The ring around the first stage of an oil-sealed vane pump; 4,000 a year.

- Datum: shaft axis, x right, y up; z = 0 at the bearing plate. A centre plate lies on the other face.
- Rotor 38.92 mm across, 31.94 mm long, with two vanes that may stand out 5 mm. It seals at -x with a 0.04 mm gap, set at assembly. At least 15 cm³ a turn.
- M5 bolts at (-26.5, -19.5), (16, -24), (28, 9), (-3, 36). 5 mm dowels pass at (-13, -22.5), (28, -10.5).
- Through passages: oil, 4 mm, (19.5, 21); air, 3 mm, (0, -26.5); degassing, 3 mm, (-25, 0).
- Gas enters at z = 0, (-16, 24). The centre plate has another passage there, to be kept apart. Gas leaves into that plate at (-24, -9).
- Surplus leaves through a flap on a flat at x = -30.5: M4 screw at y = 12, 5 mm port at y = -10, both at z = 26.
- Warm mineral oil, vacuum.

Grey iron grows almost like a steel rotor and runs well against vanes in oil, so the ring is sand cast, then bored, honed and ground.

The bore is 44 mm, centred 2.5 mm to the right of the shaft. Its left wall then stands at 19.5 mm, 0.04 mm from the rotor, and the vanes come out by 5 mm on the other side. At 32 mm wide it sweeps 16.7 cm³ a turn and leaves 0.03 mm at each end of the rotor.

The dowel holes are 5.5 mm, not a fit: the ring can shift 0.25 mm to set the gap before the bolts clamp it. The thinnest land between bore and bolt hole is 2.3 mm.

The intake channel is 10 mm wide but only 20 mm deep, so 12 mm of iron parts it from the centre plate's passage. The outlet channel is cut 10 mm deep from the other face, where it meets both the transfer passage and the flap's port.

The model, in CadQuery:

```python
"""First stator."""

import math
import cadquery as cq

POINT = math.tan(math.radians(31))  # depth of a 118 degree drill point for each mm of radius
BORE = 44
OFFSET = 2.5
STAGE_1 = 32
BOLTS, DOWELS = [(-26.5, -19.5), (16, -24), (28, 9), (-3, 36)], [(-13, -22.5), (28, -10.5)]
INTAKE = (-16, 24)
AIR_WAY = (0, -26.5)
GALLERY = (19.5, 21)  # pressure oil, to the second rotor's bearing and the safety valve
DEGASSER = (-25, 0)  # joins both bearings of the first rotor to the vacuum between the stages, so that only degassed oil reaches the first stage
UNIT_CORNERS, UNIT_WALL = [BOLTS[0], AIR_WAY, BOLTS[1], DOWELS[1], BOLTS[2], GALLERY, BOLTS[3], (-17, 30), (BOLTS[0][0], 16)], 5.5
INTAKE_WAY, INTAKE_W = [INTAKE, (-14, 17), (-7.5, 21)], 10
OUTLET_WAY, OUTLET_W, OUTLET_DEPTH = [(-16.5, -8), (-24, -9)], 5, 10
INTAKE_DEPTH = 20
SEAT, SEAT_FROM, FLAP_BACK, FLAP_SCREW, FLAP_L = 30.5, -15.5, 6, 12, 22  # the flaps' heads lie 15 under the lowest oil level
TAP_D, TAP_DEPTH, TAP_PITCH = 4, 8, 0.7


def channel(way, width, depth):
    track = cq.Workplane("XY")
    for a, b in zip(way, way[1:]):
        angle = math.degrees(math.atan2(b[1] - a[1], b[0] - a[0]))
        slot = (
            cq.Workplane("XY")
            .center((a[0] + b[0]) / 2, (a[1] + b[1]) / 2)
            .slot2D(math.dist(a, b) + width, width, angle)
            .extrude(depth)
        )
        track = track.union(slot)
    return track


# A layer of the pumping unit, with its bolt and dowel holes and the oil gallery.
ring = (
    cq.Workplane("XY")
    .polyline(UNIT_CORNERS).close()
    .offset2D(UNIT_WALL)
    .extrude(STAGE_1)
    .faces(">Z").workplane(origin=(0, 0, 0))
    .pushPoints(BOLTS + DOWELS).hole(5.5)  # clear of the dowels: a stator is shifted to its sealing gap, then the bolts clamp it
    .pushPoints([GALLERY]).hole(4)
    .pushPoints([AIR_WAY, DEGASSER]).hole(3)
    .pushPoints([(OFFSET, 0)]).hole(BORE)
)

ring = ring.cut(channel(INTAKE_WAY, INTAKE_W, INTAKE_DEPTH))

# The flaps' seat, with a tapped hole and a passage to the bore
ring = ring.cut(
    cq.Workplane("XY").box(5, BORE, STAGE_1, centered=False).translate((-SEAT - 5, SEAT_FROM, 0))
)
drill_r, drill_depth = (TAP_D - TAP_PITCH) / 2, TAP_DEPTH + 3 * TAP_PITCH
tapped_hole = (
    cq.Workplane("XY", origin=(-SEAT, FLAP_SCREW, STAGE_1 - FLAP_BACK))
    .polyline([
        (0, 0),
        (0, TAP_D / 2),
        (TAP_DEPTH, TAP_D / 2),
        (TAP_DEPTH, drill_r),
        (drill_depth, drill_r),
        (drill_depth + drill_r * POINT, 0),
    ])
    .close()
    .revolve(360, (0, 0, 0), (1, 0, 0))
)
passage = (
    cq.Workplane("YZ", origin=(-SEAT, FLAP_SCREW - FLAP_L, STAGE_1 - FLAP_BACK))
    .circle(5 / 2)
    .extrude(16)
)
ring = ring.cut(tapped_hole).cut(passage)

ring = ring.cut(
    channel(OUTLET_WAY, OUTLET_W, OUTLET_DEPTH).translate((0, 0, STAGE_1 - OUTLET_DEPTH))
)

result = ring
```
